The fuses and contactors of a mobile robot lie under an opening in the sloping, flat face of its ABS cowl, and a technician must get at them without tools. This lid fills the opening. Measured in that face from the column's axis, the opening reaches 402 mm forward, with a front edge of radius 337 and corners of 11 mm. Its straight sides run in from 208 mm off the middle at 340 forward toward 91 mm at 165 behind, until they meet a round edge of 138.3 mm about the column. The two tips there are rounded to 4.5. The wall is 3.5 thick. Magnets behind it reach into the opening and hold two steel strikes, 0.5 thick, on the lid's back. A rubber lip bonded on top must lie flat across the gap and keep drips off the switchgear. Forty a year, indoors.

The lid must end flush with the cowl, or the lip won't lie flat. The magnets sit at the back of a 3.5 mm wall and the strikes take 0.5, so the sheet is 3 mm thick.

It is flat ABS, like the cowl, so both grow alike when the cabinet warms up. Laser cutting suits the curved outline and needs no tool, though ABS calls for good fume extraction. The sheet is bought in colour, so there is no painting.

The outline is that of the opening drawn in by 0.7 mm all round. This lets the lid drop in and tip out by hand, and the lip hides the gap at the front and the sides. The corners shrink with it to 10.3 mm and the tips to 3.8. There are no holes or catches, since strikes and lip are both bonded on.

Round the column the need is missed: the lip as drawn leaves that edge out, and what runs down the column can drip through the open gap onto the fuses and contactors. The lip must run on round this edge too, from 134.3 to 142.3 mm about the column. It then has 3.3 mm to bond to on the lid and lies 4 mm over the cowl, as at the sides. The lid itself stays as it is.

The part in CadQuery (millimetres):

```python
"""Cowl panel. The column's axis is at y = 135, the front lies toward -y, and the lid's back is on z = 0."""

import math
import cadquery as cq

WAIST_T = 3
HATCH_GAP = 0.7
COWL_NOSE, COWL_CORNER, COWL_CORNER_R = -298, (194, -192), 42
PANEL_INSET = 27
PANEL_HOLLOW_R = 139
PANEL_FLANK, PANEL_TIP_R, LIP_W = ((212, -205), (95, 300)), 4.5, 8  # the cowl's flanks lean in as its face rises; a dark lip runs along the panel's front and sides
COLUMN_Y = 135


def polar(r, angle):
    return r * math.cos(math.radians(angle)), r * math.sin(math.radians(angle))


def on_flank(y, inset):
    """How far from the middle the edge of the cowl's panel lies."""
    (x0, y0), (x1, y1) = PANEL_FLANK
    return x0 + (x1 - x0) * (y - y0) / (y1 - y0) - inset


def panel_outline(inset):
    """On the cowl's face: a bowed nose with two corners, and straight flanks that run back to the column."""
    (cx, cy), r, nose = COWL_CORNER, COWL_CORNER_R - PANEL_INSET - inset, COWL_NOSE + PANEL_INSET + inset
    bow = (cx**2 + (cy - nose) ** 2 - r**2) / (2 * (cy - nose - r))
    front = math.degrees(math.atan2(cy - nose - bow, cx))

    # the flank cuts the corner's arc a little before the two would be tangent
    (x0, y0), (x1, y1) = PANEL_FLANK
    lean = math.atan2(x0 - x1, y1 - y0)
    reach = (on_flank(cy, inset) - cx) * math.cos(lean)
    flank = math.degrees(lean - math.acos(reach / r))

    (ax, ay), (mx, my), (bx, by) = [
        (cx + dx, cy + dy) for dx, dy in (polar(r, angle) for angle in (front, (front + flank) / 2, flank))
    ]
    rear_x = on_flank(COLUMN_Y, inset)
    return (
        cq.Workplane("XY")
        .moveTo(-ax, ay)
        .threePointArc((0, nose), (ax, ay))
        .threePointArc((mx, my), (bx, by))
        .lineTo(rear_x, COLUMN_Y)
        .lineTo(-rear_x, COLUMN_Y)
        .lineTo(-bx, by)
        .threePointArc((-mx, my), (-ax, ay))
        .close()
    )


# At the front and the sides it ends under the middle of the lip, and it is hollowed round the collar.
hollow = cq.Workplane("XY").center(0, COLUMN_Y).circle(PANEL_HOLLOW_R).extrude(WAIST_T)

result = (
    panel_outline(LIP_W / 2 + HATCH_GAP)
    .extrude(WAIST_T)
    .cut(hollow)
    .edges("|Z")
    .edges(">Y")
    .fillet(PANEL_TIP_R - HATCH_GAP)
)
```
